The roof covers a driverless sweeper's electronics; 200 a year. In mm: x from the middle to the left, y rearward from the steering axis, z up from the floor.

1. Rim: in a plane through y −180, z 1212 that rises 4.5° rearward. Half width 348 at y 44, 416 at y 690, 411 at y 1380; the tail is at y 1445.
2. Sensor housing at the brow: 256 wide, back to y −136.
3. Lidar mast: level seat at z 1415; three M6 on a 160 circle round (0, 790), one of them straight behind, cable in the middle. Frame screws M6 at (±150, 720 and 1150).
4. Camera struts: level seats at z 1398, M6 at (±337, 1200 and 1280), lead between.
5. Antenna, 160 across, at (0, 130, 1322); stop button, 52 across, at (195, 130, 1319). Both have M22 stems and lean 12° forward.
6. Puck antennas at (±160, 930).
7. Pod cables at (±280, −60) and (±372, 1385).
8. The frame carries all but pods and pucks.

This is one large, double-curved cover that sheds rain and carries only pods and pucks. At 200 a year I vacuum form it from ABS with a 3 mm wall, then notch, drill and paint it.

The crown rises from the rim without undercuts, so it lifts off its mould. Screwed fittings need a flat seat. The crown's only one is its level top at z 1390, which is too low for the mast and the struts and lies behind the antenna and the button, so I raise drafted pads. A plinth of 400 × 518 mm carries the mast and the pucks. Round pads of 172 and 64 mm take the antenna and the button, and two pads of 56 × 136 mm take the struts. Their sides slope by 18° to 62° and blend into the crown with large radii, so the sheet isn't drawn thin at the corners.

The brow's notch is 258 mm wide, 1 mm clear of the housing on each side. Behind the housing it leaves a slot of about 2 mm at the foot of the crown, which would let in the rain that runs down the front. So I have the slot and both side gaps filled with elastic sealant once the roof is on. The sealant has to be cut before the roof is lifted off, and renewed when it is back. Screws pass through 6.6 mm holes, the M22 stems through 22.5 mm, and the mast and pod cables through 24 mm.

CAD program (build123d, mm):

```python
"""Roof."""

import math
from functools import cache
from itertools import accumulate
from build123d import *

SIDES = (1, -1)  # left, right
ROOF_RAIL_X = 150
THREAD = {3: (0.5, 3.4), 4: (0.7, 4.5), 5: (0.8, 5.5), 6: (1, 6.6), 8: (1.25, 9), 10: (1.5, 11), 12: (1.75, 13.5), 16: (2, 17.5), 20: (2.5, 22)}
CLEAR = {d: hole for d, (_, hole) in THREAD.items()}
WALL = 3
WAIST, LEAN_HEIGHT = 500, 660  # the hull is upright below its waist, and leans in above it
NOSE_Y, NOSE_LEAN, NOSE_DEPTH = -230, 44, 220
SHOULDER_X, SHOULDER_LEAN = 430, 67
FLANK_X, FLANK_LEAN, FLANK_Y = 450, 24, 690  # behind FLANK_Y the flank is curved one way only
FACE_Y = 1440
BROW = (-180, 1212)  # front of the roof's rim: y, z
RIM_SLOPE = 4.5
WINDOW_W = 256
WINDOW_Y = (-194, -136)
ROOF_Z, PLATEAU = 1390, (0.76, 640, 1310)  # the flat top: its share of the rim's width, its front and back
PLINTH, PLINTH_Z = (200, 682, 1200), 1415  # half width, front, back
LIDAR_Y, ROOF_POST_Y = 790, (720, 1150)
STRUT, STRUT_Z = (345, 1240), 1398
DOME_AT, STOP_AT, PAD_SLOPE = (0, 130, 1322), (195, 130, 1319), 12
PUCK = (160, 930)
POD_ROOT = (280, -60)
TAIL_POD_ROOT = (372, 1385)
X, Y, Z = Vector(1, 0, 0), Vector(0, 1, 0), Vector(0, 0, 1)


def polar(r, degrees, about=(0, 0)):
    return (about[0] + r * math.cos(math.radians(degrees)), about[1] + r * math.sin(math.radians(degrees)))


def circle_of(count, d, start=0, about=(0, 0)):
    return [polar(d / 2, start + 360 * k / count, about) for k in range(count)]


def corners(x, y, about=(0, 0)):
    return [(about[0] + i * x, about[1] + j * y) for i, j in ((-1, -1), (1, -1), (1, 1), (-1, 1))]


def aim(point, z=Z, x=None):
    """A place whose z axis points along z. Along the X axis, its x and y are the product's y and z."""
    z = Vector(z)
    return Plane(point, x_dir=x if x is not None else Y if abs(z.X) > 0.99 else X - z * z.X, z_dir=z).location


def level(spots, z, way=1):
    return [aim((x, y, z), Z * way) for x, y in spots]


def paired(*spots):
    return [(s * x, y) for s in SIDES for x, y in spots]


def outline(points):
    """A face through corners (x, y) or (x, y, radius)."""
    if sum(a[0] * b[1] - a[1] * b[0] for a, b in zip(points, [*points[1:], points[0]])) < 0:
        points = points[::-1]
    with BuildSketch() as face:
        Polygon(*[p[:2] for p in points], align=None)
        for x, y, *radius in points:
            if radius:
                fillet(face.vertices().sort_by_distance((x, y, 0))[0], radius[0])
    return face.sketch


def rounded(points, radius):
    return [(*p[:2], radius) for p in points]


def plate(points, t, holes=None, windows=(), slots=None, heading=0, travel=0):
    """A flat piece on z = 0 from its corners or its diameter; holes, and slots along a heading: {diameter: centres}."""
    with BuildPart() as flat:
        with BuildSketch():
            add(outline(points)) if isinstance(points, list) else Circle(points / 2)
            for window in windows:
                add(outline(window), mode=Mode.SUBTRACT)
            for d, centres in (holes or {}).items():
                with Locations(*centres):
                    Circle(d / 2, mode=Mode.SUBTRACT)
            for d, centres in (slots or {}).items():
                with Locations(*centres):
                    SlotCenterToCenter(travel, d, rotation=heading, mode=Mode.SUBTRACT)
        extrude(amount=t)
    return flat.part


def hollow(outer, inner, mouth):
    """The wall between two bodies whose flat, open ends both lie in the plane mouth."""
    def opens(face):
        return face.geom_type == GeomType.PLANE and abs(mouth.to_local_coords(face.center()).Z) < 0.001
    rims = [next(filter(opens, body.faces())).outer_wire() for body in (outer, inner)]
    skins = [f for body in (outer, inner) for f in body.faces() if not opens(f)]
    return Solid(Shell([*skins, Face(rims[0], [rims[1]])])).fix()


def bezier(points, t):
    return sum((Vector(p) * (math.comb(3, k) * t**k * (1 - t) ** (3 - k)) for k, p in enumerate(points)), Vector())


def hull(s, z):
    """The hull at height z. s runs from 0 at the middle of the nose over 1 at the shoulder and 2 at the flank to 3 at the tail; it is negative on the right."""
    lean = (max(z - WAIST, 0) / LEAN_HEIGHT) ** 2
    nose, shoulder, flank = NOSE_Y + NOSE_LEAN * lean, SHOULDER_X - SHOULDER_LEAN * lean, FLANK_X - FLANK_LEAN * lean
    if abs(s) <= 1:
        p = bezier([(0, nose), (0.66 * shoulder, nose), (shoulder - 14, nose + 31), (shoulder, nose + NOSE_DEPTH)], abs(s))
    elif abs(s) <= 2:
        p = bezier([(shoulder, nose + NOSE_DEPTH), (shoulder + 16, nose + NOSE_DEPTH + 216), (flank, FLANK_Y - 200), (flank, FLANK_Y)], abs(s) - 1)
    else:
        p = Vector(flank, FLANK_Y + (abs(s) - 2) * (FACE_Y - FLANK_Y))
    return Vector(math.copysign(p.X, s), p.Y, z)


def rim_z(y):
    return BROW[1] + (y - BROW[0]) * math.tan(math.radians(RIM_SLOPE))


def steps(a, b, count):
    return [a + (b - a) * k / count for k in range(count + 1)]


def pad(place, w, length, radius, depth, drop, draft, blend=20):
    """A drafted boss of a formed panel, depth under its surface. Its flat top lies at place, and it reaches drop down."""
    slope = math.tan(math.radians(draft))
    with BuildPart() as boss:
        for down in (depth, drop):
            grow = down * slope - depth * math.hypot(1, slope)
            with BuildSketch(Plane(place).offset(-down)):
                Circle(radius + grow) if w == length == 2 * radius else RectangleRounded(w + 2 * grow, length + 2 * grow, radius + grow)
        loft()
        fillet(boss.faces().sort_by(Axis(place))[-1].edges(), blend - depth)
    return boss.part


def raised(form, pads, depth):
    """A form with its pads blended into it."""
    with BuildPart() as body:
        add(form)
        for boss in pads:
            add(boss)
            fillet(body.edges(Select.NEW), 14 + depth)
    return body.part


ROOF = Location((0, *BROW), (RIM_SLOPE, 0, 0))  # the roof is built on the plane of its rim
DOME_PLACE, STOP_PLACE = (Location(at, (PAD_SLOPE, 0, 0)) for at in (DOME_AT, STOP_AT))


def roof_rim():
    """Points round the rim, from the middle of the tail over the right side to the brow and back."""
    half = []
    for s in [*steps(0, 1, 7), *steps(1, 2.76, 9)[1:], 2.85]:
        z = BROW[1]
        for _ in range(6):
            z = rim_z(hull(s, z).Y)
        half.append((hull(s, z).X, hull(s, z).Y))
    x = half[-1][0] - 1
    half += [(x, FACE_Y - 60), (x - 12, FACE_Y - 28), (x - 42, FACE_Y - 8), (x - 95, FACE_Y + 1), (x - 180, FACE_Y + 4), (x - 290, FACE_Y + 5), (0, FACE_Y + 5)]
    return [Vector(x, y, rim_z(y)) for x, y in [*((-x, y) for x, y in half[:0:-1]), *half[:-1]]]


def roof_point(rim, t):
    """The roof's surface on the way from a point of its rim (t = 0) up to the flat top (t = 1)."""
    share, front, back = PLATEAU
    top = Vector(rim.X * share, front + (back - front) * (rim.Y - BROW[0]) / (FACE_Y - BROW[0]), ROOF_Z)
    run, rise = Vector(top.X - rim.X, top.Y - rim.Y), ROOF_Z - rim.Z
    wall = 0.55 * rise / (1 + (run.length / 560) ** 2)
    return bezier([rim, rim + Z * wall + run.normalized() * (0.2 * wall), top - run * 0.5 - Z * (0.15 * rise), top], t)


@cache
def roof_crown(depth):
    rim, rings = roof_rim(), []
    spacing = [0, *accumulate(math.sqrt((b - a).length) for a, b in zip(rim, [*rim[1:], rim[0]]))]
    for t in steps(0, 1, 24):
        points = []
        for k, p in enumerate(rim):
            up = (roof_point(p, t + 0.001) - roof_point(p, t - 0.001)).normalized()
            here = roof_point(p, t)
            along = (roof_point(rim[(k + 1) % len(rim)], t) - here).normalized() + (here - roof_point(rim[k - 1], t)).normalized()
            q = here - along.cross(up).normalized() * depth
            if t == 0:
                q -= up * (Plane(ROOF).to_local_coords(q).Z / up.dot(Plane(ROOF).z_dir))
            points.append(Vector(q.X, q.Y, ROOF_Z - depth) if t == 1 else q)
        rings.append(Wire([Edge.make_spline(points, periodic=True, parameters=spacing)]))
    return Solid.make_loft(rings)


@cache
def roof_body(depth):
    half, front, back = PLINTH
    pads = [pad(Pos(0, (front + back) / 2, PLINTH_Z), 2 * half, back - front, 50, depth, 30, 40), pad(DOME_PLACE, 172, 172, 86, depth, 20, 62), pad(STOP_PLACE, 64, 64, 32, depth, 22, 62),
            *(pad(Pos(x, y, STRUT_Z), 56, 136, 26, depth, 56, 18, 13) for x, y in paired(STRUT))]
    return raised(roof_crown(depth), pads, depth)


ROOF_NOTCH = rounded(corners(WINDOW_W / 2 + 1, WINDOW_Y[1] - BROW[0] + 4), 6)  # for the sensor window; the gaps round it are filled with elastic sealant
PEDESTAL_BOLTS = circle_of(3, 160, 90, (0, LIDAR_Y))
ROOF_POSTS = paired(*[(ROOF_RAIL_X, y) for y in ROOF_POST_Y])
STRUT_BOLTS = paired(*[(STRUT[0] - 8, STRUT[1] + y) for y in (-40, 40)])


@cache
def make_roof():
    holes = {CLEAR[6]: [*PEDESTAL_BOLTS, *ROOF_POSTS, *STRUT_BOLTS], 24: [(0, LIDAR_Y), *paired(POD_ROOT, TAIL_POD_ROOT)], 12: paired(PUCK, (STRUT[0] - 8, STRUT[1]))}
    with BuildPart() as roof:
        add(ROOF.inverse() * hollow(roof_body(0), roof_body(WALL), Plane(ROOF)))
        add(Pos(0, 0, -1) * plate(ROOF_NOTCH, 80), mode=Mode.SUBTRACT)
        add([ROOF.inverse() * at * Solid.make_cylinder(d / 2, 180) for d, spots in holes.items() for at in level(spots, PLINTH_Z - 175)], mode=Mode.SUBTRACT)
        with Locations(ROOF.inverse() * DOME_PLACE, ROOF.inverse() * STOP_PLACE):
            Cylinder(22.5 / 2, 20, mode=Mode.SUBTRACT)  # IEC 60947-5-1 panel hole
    return roof.part


result = make_roof()
```
